Please design the hand lever for the drag of a sea reel: 125 degrees of swing, up to 70 N at the hand. Sizes are from its axis, heights from its underside.

- Axle: 17 mm with two flats 15 mm apart, their corners rounded by 2.1 mm, 9 mm tall. A circlip sits on it at 6.5 mm and needs 25 mm across when spread.
- Above the hub, a 33 mm knob comes down to 10.3 mm.
- A quadrant lies 0.6 mm below, from 43.5 to 58.5 mm radius, with 2 mm holes every 5 degrees at 56 mm. A 4 mm ball and its spring, which reach up to 11.5 mm, ride in the lever over them.
- A guide stud, centred at 62.5 mm, hooks under the quadrant's rim; its shank, 8 mm long and knurled to 5.025 mm, is pressed into the lever.
- Two 6 mm stop buttons at 49 mm stand up to 3.9 mm and must block the lever; pressed, they stand at 1.6 mm and must let it by. Their tops are rounded by 2 mm.
- Fixed 8 mm posts at 49 mm, which reach up to 4.6 mm, stand 20 degrees beyond each end of the swing.

Salt water, visible part, 600 a year.

The hub must stay under the knob while the outer end has to hold a ball and spring 11.5 mm deep. So the lever is 9.5 mm thick at the hub and slopes up to 15 mm at the head. The head also gives the thumb something to push, 61.8 mm out, with a 12.7 mm radius.

At the stop circle it is 25.4 mm wide, which brings its sides against the posts 20 degrees off centre. A groove in the underside, 2 mm deep from 42 to 53 mm radius, passes a pressed button with 0.4 mm to spare, while a raised one still catches the side. The round of a raised button starts at 1.9 mm, so the groove's edges must stay sharp, broken by 0.1 mm at most, or the lever may press the button down.

The hub's hole follows the axle's flats with 0.1 mm of play. A 26 mm recess down to 6.5 mm leaves room to spread the circlip. Holes underneath take the ball and the stud; the stud's is reamed to 5 mm for the press fit.

At 70 N strength is no issue, so it is 6061, milled from flat bar, underside first, and anodised. Sharp outer edges would be hard on a wet thumb at 70 N and leave the anodising thin there, so the outline is rounded by 1 mm, above and below. The groove is cut after that and goes 2 mm deep, past the round, so its edges stay sharp. The sides run parallel beside the slope, their corners are rounded by 5 mm and the top of the slope by 8 mm, which lets the upper round run on without a break.

The part in OpenSCAD (millimetres):

```openscad
// Lever. X along the lever, from its underside.

$fn = 96;

LEVER_T = 9.5;
LEVER_HUB_R = 15;
LEVER_L = 61.8;
LEVER_HEAD_R = 12.7;
LEVER_HEAD_T = 15;
LEVER_SIDE = [[34.5, 17.5], [40, 12.7]];
LEVER_SLOPE = [45.5, 56];
NOTCH = [42, 53, 2];  // inner radius, outer radius, height
CLIP_FLOOR = 6.5;
DETENT_R = 56;
BALL_D = 4;
BALL_DEPTH = 11.5;
GUIDE_R = 62.5;
AXLE_D = 17;
AXLE_FLATS = 15;
EDGE_R = 1;

SIDE_R = 5;    // the corners of the sides
SLOPE_R = 8;   // both ends of the slope
EDGE_FN = 48;
SLOPE_STEPS = 8;
eps = 0.01;

// outward normals of the outline: long side, short slanted side, side of the head
side_n = [cos(94.0816), sin(94.0816)];  // tangent to the hub
slant = LEVER_SIDE[1] - LEVER_SIDE[0];
slant_n = [-slant[1], slant[0]] / norm(slant);
head_n = [0, 1];

// centres of the rounds in the corners of the sides
outer_c = LEVER_SIDE[0] - SIDE_R * (side_n + slant_n) / (1 + side_n * slant_n);
inner_c = LEVER_SIDE[1] + SIDE_R * (slant_n + head_n) / (1 + slant_n * head_n);

// centre line of the upper edge round along the head: [x, z, slope angle]
slope_a = atan2(LEVER_HEAD_T - LEVER_T, LEVER_SLOPE[1] - LEVER_SLOPE[0]);
slope_tangent = SLOPE_R * tan(slope_a / 2);
edge_path = concat(
    [[LEVER_SIDE[0][0], LEVER_T - EDGE_R, 0]],
    [for (i = [0:SLOPE_STEPS]) let (a = slope_a * i / SLOPE_STEPS)
        [LEVER_SLOPE[0] - slope_tangent + (SLOPE_R + EDGE_R) * sin(a),
         LEVER_T + SLOPE_R - (SLOPE_R + EDGE_R) * cos(a), a]],
    [for (i = [0:SLOPE_STEPS]) let (a = slope_a * (1 - i / SLOPE_STEPS))
        [LEVER_SLOPE[1] + slope_tangent - (SLOPE_R - EDGE_R) * sin(a),
         LEVER_HEAD_T - SLOPE_R + (SLOPE_R - EDGE_R) * cos(a), a]]
);

// A drilled hole that runs up from z = 0, with the drill's point beyond its depth.
module hole(diameter, depth) {
    r = diameter / 2;
    rotate_extrude()
        polygon([[0, -eps], [r, -eps], [r, depth], [0, depth + r / tan(70)]]);
}

module double_d(diameter, flats, height, corner) {
    linear_extrude(height)
        offset(r = corner) offset(delta = -corner)
            intersection() {
                circle(d = diameter);
                square([2 * diameter, flats], center = true);
            }
}

// disc with both rims rounded
module round_disc(r, h, angle = 360) {
    rotate_extrude(angle = angle)
        hull() {
            square([r - EDGE_R, h]);
            for (z = [EDGE_R, h - EDGE_R])
                translate([r - EDGE_R, z]) circle(EDGE_R, $fn = EDGE_FN);
        }
}

// thin slices of the four edge rounds, at one point of the edge path
module edge_section(p) {
    for (y = [-1, 1] * (LEVER_HEAD_R - EDGE_R)) {
        translate([p[0], y, p[1]])
            rotate([0, 90 - p[2], 0])
                cylinder(r = EDGE_R, h = eps, center = true, $fn = EDGE_FN);
        translate([p[0], y, EDGE_R])
            rotate([0, 90, 0])
                cylinder(r = EDGE_R, h = eps, center = true, $fn = EDGE_FN);
    }
}

module hub() {
    hull() {
        round_disc(LEVER_HUB_R, LEVER_T);
        for (s = [-1, 1], c = [outer_c, outer_c + slant])
            translate([c[0], s * c[1], 0]) round_disc(SIDE_R, LEVER_T);
    }
}

module head() {
    for (i = [0:len(edge_path) - 2])
        hull() {
            edge_section(edge_path[i]);
            edge_section(edge_path[i + 1]);
        }
    hull() {
        edge_section(edge_path[len(edge_path) - 1]);
        translate([LEVER_L, 0, 0])
            rotate([0, 0, -90])
                round_disc(LEVER_HEAD_R, LEVER_HEAD_T, 180);
    }
}

// hollow corner between the slanted side and the head
module neck() {
    reach = SIDE_R + 3 * EDGE_R;
    translate([inner_c[0], inner_c[1], 0])
        difference() {
            linear_extrude(LEVER_T)
                polygon([[0, 0], -reach * slant_n, -reach * head_n]);
            rotate_extrude()
                difference() {
                    translate([0, -eps])
                        square([SIDE_R + EDGE_R, LEVER_T + 2 * eps]);
                    hull()
                        for (z = [EDGE_R, LEVER_T - EDGE_R])
                            translate([SIDE_R + EDGE_R, z])
                                circle(EDGE_R, $fn = EDGE_FN);
                }
        }
}

module notch() {
    translate([0, 0, -eps])
        linear_extrude(NOTCH[2] + eps)
            difference() {
                circle(NOTCH[1], $fn = 360);
                circle(NOTCH[0], $fn = 360);
            }
}

difference() {
    // for the thumb: from the head, each round runs on along the whole outline; the notch is cut later and keeps its edges sharp
    union() {
        hub();
        head();
        neck();
        mirror([0, 1, 0]) neck();
    }

    // passes over a button that is pressed
    notch();

    translate([0, 0, -eps])
        double_d(AXLE_D + 0.1, AXLE_FLATS + 0.1, LEVER_T + 2 * eps, 2.1);

    // the circlip needs 25 as it is spread
    translate([0, 0, CLIP_FLOOR])
        cylinder(r = 13, h = LEVER_T - CLIP_FLOOR + eps);

    // detent
    translate([DETENT_R, 0, -eps])
        cylinder(d = BALL_D + 0.1, h = BALL_DEPTH + eps);

    translate([GUIDE_R, 0, 0]) hole(5, 10);
}
```
